We need the cutting blade for a smoothing plane, 20,000 a year. It lies on a 45° iron bed, bevel down, with a chipbreaker plate screwed on top. Distances run up the bed from the cutting edge.

- Width: 50.8 mm, the trade size. The mouth is 52 mm wide.
- The bed supports it from 7 mm up.
- At 48 mm a fixed 6 mm screw with a 10 mm head stands through it; the blade lifts off over the head.
- At 65 mm the chipbreaker's 8 mm screw comes from below. Its 15 mm head must pass through the blade somewhere, so that the two can part with the screw left in.
- At 82 mm an adjuster 4.6 mm wide passes through.
- At 92.5 mm a 10.6 mm disc pushes the blade sideways, with little play.
- The blade slides 1.7 mm down and 2.5 mm up.
- A thumb tab begins at 154 mm.
- Cutting force reaches 200 N, in softwood and hardwood. At least 15 mm must be there to sharpen away.

One slot serves everything that passes through. It is 11 mm wide, which clears the 10 mm head and leaves the disc 0.4 mm of play. It runs up to 120 mm. The disc's top is at 98 mm, so even with the blade fed 1.7 mm, about 20 mm can be sharpened away. A 16 mm eye at the slot's lower end, 46 mm up, lets the 15 mm head through.

The steel is O1 at 60 HRC, hard enough to hold a keen edge and still easy to hone. The blade is blanked, hardened, and then ground flat to 2 mm, since hardening warps it. A 25° bevel leaves 20° of clearance on the 45° bed.

The cut presses the edge down with 141 N, 7 mm beyond the bed. As a plain 2 mm beam it bends about 0.002 mm; the bevel adds some. The blade is 138.5 mm long and narrows to 31 mm at the top.

CAD program (CadQuery, mm):

```python
"""Blade."""

import math

import cadquery as cq

BLADE_W, BLADE_T, BLADE_L, BLADE_SHOULDER, BLADE_TOP_W, BEVEL = 50.8, 2, 138.5, 104, 31, 25
BLADE_SLOT, BLADE_SLOT_END, BLADE_EYE, BLADE_EYE_U = 11, 120, 16, 46  # 20 can be sharpened away before the slot's end meets the lateral disc


def both_sides(half):
    """An outline from its half above the x axis."""
    return [(x, -y) for x, y in half] + half[::-1]


blade = (
    cq.Workplane("XY")
    .polyline(both_sides([(0, BLADE_W / 2), (BLADE_SHOULDER, BLADE_W / 2), (BLADE_L, BLADE_TOP_W / 2)]))
    .close()
    .extrude(-BLADE_T)
    .edges("|Z")
    .edges(">X")
    .fillet(3)
)

slot = (
    cq.Workplane("XY")
    .center((BLADE_EYE_U + BLADE_SLOT_END) / 2, 0)
    .slot2D(BLADE_SLOT_END - BLADE_EYE_U, BLADE_SLOT)
    .extrude(-BLADE_T)
)
eye = cq.Workplane("XY").center(BLADE_EYE_U, 0).circle(BLADE_EYE / 2).extrude(-BLADE_T)

# The bevel rises from the underside to the cutting edge at the origin
bevel = (
    cq.Workplane("XZ")
    .polyline([(0, 0), (0, -BLADE_T), (BLADE_T / math.tan(math.radians(BEVEL)), -BLADE_T)])
    .close()
    .extrude(BLADE_W, both=True)
)

result = blade.cut(slot.union(eye)).cut(bevel)
```
